This upright carries the left end of a measuring bridge's crossbeam, 60 a year. Heights count from the foot plate's top, depths rearward from its middle, widths outward from the column's face toward the beam. The foot plate has four M10 holes at depths ±35 and ±102 and two 8 mm pins at ±70, all 51 out. The beam takes M10 screws at depth/height 67/810, 171/809, 66/712 and 66/613, and 8 mm dowels at 63/793 and 62/596. A ball screw's bearing block bolts on at 165/602 with four M5, 40 × 72 mm apart; the screw and its 50 mm boot enter from the rear. The face toward the beam also takes the M6 stud of the measuring head's end buffer at 175/709, and four M4 for a sheet cheek at depths 12 and 157, heights 150 and 445. A chain tray bolts to the rear, over the cover, with two M5 9 out at heights 678 and 700. A sheet cover lies against the rear at depth 200, held by M4 screws 56 out at heights 221, 371 and 517 and 9 out at 785. It leaves 192 mm outward, 829 mm of height, and in front 48 mm above, widening to 201 at the foot. Loads at height 705: 410 N down, 180 N fore and aft, 150 N sideways. It must stay square within microns.

Stiffness and lasting shape matter here, not strength: 180 N × 705 mm on the 14 mm web alone, 338 mm deep at the foot, gives only 0.5 MPa. The 150 N sideways bend that web the weak way and give 9.6 MPa, still little for A356, which yields at about 80 MPa even as cast.

I sand-cast it in A356, since milling it from solid would turn most of a thick plate into chips. The casting is stress-relieved before it is cut. The web faces the beam, and walls stand outward to 76 mm round four pockets, with ribs about 12 mm thick between them. All pockets open outward with 2° of draft, so the pattern draws one way and the screws can be reached. The top pocket is also open to the rear and upward.

The web thickens to 18 mm under the beam's screws and the bearing block. A slot 56.2 mm high, open to the rear, lets the ball screw and its boot in. At the foot a milled seat leaves 22 mm under the M10 heads. The beam face, foot, rear and the web's 18 mm pad are machined.

The part in CadQuery (millimetres):

```python
"""Left column, the right one mirrored. Its face toward the beam lies at X = 0 and outward is -X; the foot plate's top is at Z = 75 and its middle at Y = -32.
The holes for earth lugs and cable clamps are used only in the right column."""

import math
import cadquery as cq

BRIDGE_Y = -32
SHEET = 2
BRACKET_T = 3
STAND_OFF = 21
FOOT_TOP = 75
DOWEL_D = 8
FOOT_PINS = [(565, -70), (565, 70)]  # a round dowel and a diamond pin
COVER_IN = 512
COVER_TOP = 906
COVER_TOE = -235
COVER_REAR = 170
COLUMN_X, COLUMN_REAR = COVER_IN + SHEET, COVER_REAR - SHEET
COLUMN_DEPTH, COLUMN_WEB, COLUMN_PAD, COLUMN_SEAT, COLUMN_TOP = 76, 14, 18, 36, 898
COLUMN_OUTLINE = [(-170, FOOT_TOP - 4), (COLUMN_REAR + 4, FOOT_TOP - 4), (COLUMN_REAR + 4, COLUMN_TOP, 24), (-62, COLUMN_TOP, 30), (-62, 540, 150), (-170, 310, 100)]
COLUMN_POCKETS = [[(-156, 100), (154, 100), (154, 290), (-156, 290)], [(-156, 302), (154, 302), (154, 440), (-92, 440)],
                  [(-86, 452), (154, 452), (154, 588), (-48, 588), (-48, 534)], [(-48, 600), (220, 600), (220, 950), (-48, 950)]]
BEAM_Y, BEAM_TOP, BEAM_H = 20, 902, 244
BEAM_TIP, SLOPE = 12, 30
SIN, COS = math.sin(math.radians(SLOPE)), math.cos(math.radians(SLOPE))
BEAM_BOLTS = [(15, -17), (119, -18), (14, -115), (14, -214)]
BEAM_DOWELS = [(11, -34), (10, -231)]
SLOPE_BUFFER = 165
X_SCREW_Y, X_SCREW_Z = 113, -225
X_CAP = 56
CHAIN_H = 20
Y_CLAMP = 40
TRAY_Z = -180
COLUMN_GRIP = 22
METRIC = {4: (0.7, 4.5), 5: (0.8, 5.5), 10: (1.5, 11)}  # pitch, clearance hole
DRILL_POINT = 140


def pair(half, middle=0):
    return (middle - half, middle + half)


def outline(corners):
    """A closed sketch through corners (u, v) or (u, v, radius)."""
    sketch = cq.Sketch().polygon([c[:2] for c in [*corners, corners[0]]])
    for u, v, *radius in corners:
        if radius:
            sketch = sketch.reset().vertices(cq.selectors.NearestToPointSelector((u, v, 0))).fillet(radius[0])
    return sketch.reset()


def window(us, vs, radius):
    return outline([(us[0], vs[0], radius), (us[1], vs[0], radius), (us[1], vs[1], radius), (us[0], vs[1], radius)])


def holes(d, depth, points, x=0):
    """Round holes along X, from x on, at points (y, z)."""
    return cq.Workplane("YZ", origin=(x, 0, 0)).pushPoints(points).circle(d / 2).extrude(depth)


def tap_blind(workplane, d, length, grip, points):
    """Tapped holes for screws, with the drilled holes and their points below the thread."""
    pitch = METRIC[d][0]
    depth = math.ceil(length - grip + 2 * pitch)
    drill_r, drill_depth = (d - pitch) / 2, depth + math.ceil(2.5 * pitch)
    tip = drill_depth + drill_r / math.tan(math.radians(DRILL_POINT / 2))
    hole = (
        cq.Workplane("XZ")
        .polyline([(0, 0), (d / 2, 0), (d / 2, -depth), (drill_r, -depth), (drill_r, -drill_depth), (0, -tip)])
        .close()
        .revolve(360, (0, 0, 0), (0, 1, 0))
        .val()
    )
    return workplane.pushPoints(points).eachpoint(lambda loc: hole.moved(loc), True)


def column_pocket(corners):
    return (
        cq.Workplane("YZ", origin=(-COLUMN_DEPTH, 0, 0))
        .placeSketch(outline([(*c, 12) for c in corners]))
        .extrude(COLUMN_DEPTH - COLUMN_WEB, taper=2)
        .faces(">X").edges().fillet(5)
        .mirror("YZ", (0, 0, 0))
    )


def column_casting():
    """The right column as cast."""
    casting = cq.Workplane("YZ").placeSketch(outline(COLUMN_OUTLINE)).extrude(COLUMN_DEPTH, taper=1.5)
    for corners in COLUMN_POCKETS:
        casting = casting.cut(column_pocket(corners))
    pad = (
        cq.Workplane("YZ", origin=(COLUMN_WEB, 0, 0))
        .placeSketch(window((6, COLUMN_REAR + 3), (623, COLUMN_TOP - 1), 24))
        .extrude(COLUMN_PAD - COLUMN_WEB, taper=45)
    )
    return casting.union(pad)


def column_seat():
    """Milled for the heads of the foot screws."""
    return (
        cq.Workplane("YZ", origin=(COLUMN_DEPTH - COLUMN_SEAT, 0, 0))
        .placeSketch(window(pair(121, BRIDGE_Y), (FOOT_TOP + COLUMN_GRIP, FOOT_TOP + 48), 10.5))
        .extrude(COLUMN_SEAT)
    )


def make_right_column():
    y, z = BEAM_Y + X_SCREW_Y, BEAM_TOP + X_SCREW_Z
    column = column_casting().intersect(
        cq.Workplane("XY", origin=(0, COVER_TOE, FOOT_TOP))
        .box(COLUMN_DEPTH, COLUMN_REAR - COVER_TOE, COVER_TOP - FOOT_TOP, centered=False)
    )

    # lets the ball screw and its boot in from behind; in the right column it also locates the drive
    column = column.cut(holes(X_CAP + 0.2, COLUMN_PAD, [(y, z)]))
    column = column.cut(
        cq.Workplane("XY", origin=(0, y, z - X_CAP / 2 - 0.1))
        .box(COLUMN_PAD, COVER_REAR - y, X_CAP + 0.2, centered=False)
    )
    column = column.cut(column_seat())

    # clearance holes for the foot screws and the beam screws
    foot = cq.Workplane("XY", origin=(0, BRIDGE_Y, FOOT_TOP))
    foot_screws = [(565 - COLUMN_X, v) for v in (*pair(35), *pair(102))]
    column = column.cut(foot.pushPoints(foot_screws).circle(METRIC[10][1] / 2).extrude(COLUMN_GRIP))
    column = column.cut(holes(METRIC[10][1], COLUMN_PAD, [(BEAM_Y + v, BEAM_TOP + w) for v, w in BEAM_BOLTS]))

    # tapped through: drive housing, cheeks, buffer, earth lugs
    buffer_y = BEAM_Y + BEAM_TIP + SLOPE_BUFFER * SIN + (STAND_OFF + 12) * COS
    buffer_z = BEAM_TOP - BEAM_H + SLOPE_BUFFER * COS - (STAND_OFF + 12) * SIN
    column = column.cut(holes(5, COLUMN_PAD, [(v, w) for v in pair(20, y) for w in pair(36, z)]))
    column = column.cut(holes(4, COLUMN_PAD, [(v, w) for v in (-20, 125) for w in (225, 520)]))
    column = column.cut(holes(6, COLUMN_PAD, [(buffer_y, buffer_z)]))
    column = column.cut(holes(5, COLUMN_PAD, [(-50, 335), (-25, 380)], COLUMN_WEB - COLUMN_PAD))

    # tapped blind: cover and tray in the rear face, cable clamps in the outer face
    rear = cq.Workplane("ZX", origin=(0, COLUMN_REAR, 0))
    outside = cq.Workplane("YZ", origin=(COLUMN_DEPTH, 0, 0))
    column = column.cut(tap_blind(rear, 4, 10, SHEET, [(296, 56), (446, 56), (592, 56), (860, 9)]))
    column = column.cut(tap_blind(rear, 5, 16, SHEET + BRACKET_T, [(w, 9) for w in pair(11, BEAM_TOP + TRAY_Z + 42)]))
    column = column.cut(tap_blind(outside, 4, 25, CHAIN_H - 5, [(v, w) for v in pair(Y_CLAMP, 10) for w in (446, 594)]))

    # dowels in the foot and the beam
    foot_pins = [(u - COLUMN_X, v) for u, v in FOOT_PINS]
    column = column.cut(foot.pushPoints(foot_pins).circle(DOWEL_D / 2).extrude(40))
    return column.cut(holes(DOWEL_D, 40, [(BEAM_Y + v, BEAM_TOP + w) for v, w in BEAM_DOWELS]))


result = make_right_column().mirror("YZ", (0, 0, 0))
```
